A phone holder, sold separately, hooks on catches at the lower edge of a toy remote. This is the left catch. The holder needs it 7.6 mm wide, with a shallow waist from 1 mm above the case's seam to 3 mm below. It presses toward the case, so the catch is hardly pulled.

Datum: on the seam, on the line of the case's straight lower edge, at the catch's middle. The case's 20 mm corner radius begins 5 mm inboard, so the surface behind curves away. Above the seam the case is 16 mm high with a 14 mm edge radius, below it 15 mm with 9 mm; both sides lean 3°.

For fixing, the rear shell offers a slot directly under the seam, 7.8 mm wide and 3.2 mm high. Behind it stand two ribs, 7.9 mm apart, whose ends lie 8.5 mm inside the datum. It is fitted once, by hand. Quantity: 50,000 a year.

The catch crosses the seam, so neither shell can carry it whole; it becomes a clip-on piece. ABS, injection moulded, gives the curved back and the springy prongs in one shot.

The body is 21 mm high and stands out 2.3 mm, narrowing to 1.5 mm at the waist. Its back follows the case with a 0.05 mm gap, which keeps it from rocking. The front is hollowed to a skin of about 1.1 mm with one cross rib, so there is no thick lump to sink.

Two prongs, 1.2 mm thick and 3 mm high, go through the slot. Their barbs measure 8.9 mm across, so each bends in by about 0.6 mm. Where the case curves away, only 6.6 mm of prong is free, so the strain is 1.5 x 1.2 x 0.6/6.6² = 2.5 %. That is high for ABS; the single fitting is to be tested. They then spring out behind the ribs with 0.1 mm of end play.

The part in CadQuery (millimetres):

```python
"""Left lug. A shallow jaw that hugs both shells where their corner begins."""

import cadquery as cq

DRAFT = 1
CASE_L, CASE_W, CASE_CORNER = 106, 116, 20
SEAM = 15
FACE = 31
TEXTURE_DRAFT = 3
FRONT_EDGE = 14
REAR_EDGE = 9
LUG_Y, LUG_W, LUG_UP, LUG_DOWN, LUG_OUT, LUG_WAIST, LUG_RIB_Z = 43, 7.6, 8.5, 12.5, 2.3, 1.5, -4
PRONG_T, PRONG_H, PRONG_PLAY, PRONG_LEAN = 1.2, 3, 0.1, 0.12  # two prongs snap behind ribs in the rear shell
BARB, BARB_AT, BARB_L = 0.55, 8.5, 1.8


def mirrored(half):
    """An outline that is symmetric about x, from its half on the +y side."""
    return [*half, *((x, -y) for x, y in reversed(half))][::-1]


def case_half(way, inset=0):
    """The solid form of the front (1) or rear (-1) half, or of its room."""
    height, edge = (FACE - SEAM, FRONT_EDGE) if way > 0 else (SEAM, REAR_EDGE)
    outline = (
        cq.Sketch()
        .rect(CASE_L - 2 * inset, CASE_W - 2 * inset)
        .vertices()
        .fillet(CASE_CORNER - inset)
    )
    half = (
        cq.Workplane("XY", origin=(0, 0, SEAM))
        .placeSketch(outline)
        .extrude(height - inset, taper=TEXTURE_DRAFT)
        .faces(">Z")
        .edges()
        .fillet(edge - inset)
    )
    if way < 0:
        half = half.mirror("XY", (0, 0, SEAM))
    return half


def lug_back(gap):
    """What lies within that gap of the case's corner, in the left lug's frame."""
    return [case_half(way, -gap).translate((-CASE_L / 2, LUG_Y, -SEAM)) for way in (1, -1)]


LUG_PARTING = 0.7

middle, high = (LUG_UP - LUG_DOWN) / 2, LUG_UP + LUG_DOWN
skin, case = lug_back(1.15), lug_back(0.05)

openings = (
    cq.Sketch()
    .push([(0, middle)])
    .rect(LUG_W - 2.1, high - 2.6)
    .reset()
    .push([(0, LUG_RIB_Z)])
    .rect(LUG_W, 1, mode="s")
    .reset()
)
pocket = (
    cq.Workplane("YZ", origin=(LUG_OUT, 0, 0))
    .placeSketch(openings)
    .extrude(-7, taper=DRAFT)
)
for half in skin:
    pocket = pocket.cut(half)

side, catch, tip = LUG_W / 2, -BARB_AT - PRONG_PLAY, -BARB_AT - PRONG_PLAY - BARB_L
prongs = (
    cq.Workplane("XY", origin=(0, 0, -PRONG_PLAY))
    .polyline([
        (LUG_PARTING, side),
        (catch, side + PRONG_LEAN),
        (catch, side + PRONG_LEAN + BARB),
        (tip, side - 0.1),
        (tip, side - PRONG_T + PRONG_LEAN),
        (LUG_PARTING, side - PRONG_T),
    ])
    .close()
    .extrude(-PRONG_H)
    .mirror("XZ", union=True)
)
prong_profile = (
    cq.Workplane("XZ", origin=(0, 0, -PRONG_PLAY - PRONG_H / 2))
    .polyline(mirrored([(tip, PRONG_H / 2 - PRONG_LEAN), (LUG_PARTING, PRONG_H / 2)]))
    .close()
    .extrude(LUG_W, both=True)
)
prongs = prongs.intersect(prong_profile)

section = cq.Sketch().rect(LUG_W, high).vertices().fillet(0.6)
parting = cq.Workplane("YZ", origin=(LUG_PARTING, 0, middle)).placeSketch(section)
lug = parting.extrude(LUG_OUT - LUG_PARTING, taper=2).union(parting.extrude(-6.6, taper=DRAFT))
for half in case:
    lug = lug.cut(half)
lug = lug.cut(pocket)

# the cheeks narrow to a waist
waist = (
    cq.Workplane("XZ")
    .polyline([(LUG_OUT, LUG_UP - 1.5), (LUG_WAIST, 1), (LUG_WAIST, -3), (LUG_OUT, 1.5 - LUG_DOWN)])
    .close()
    .extrude(LUG_W, both=True)
)
lug = lug.cut(waist).union(prongs)

result = lug
```
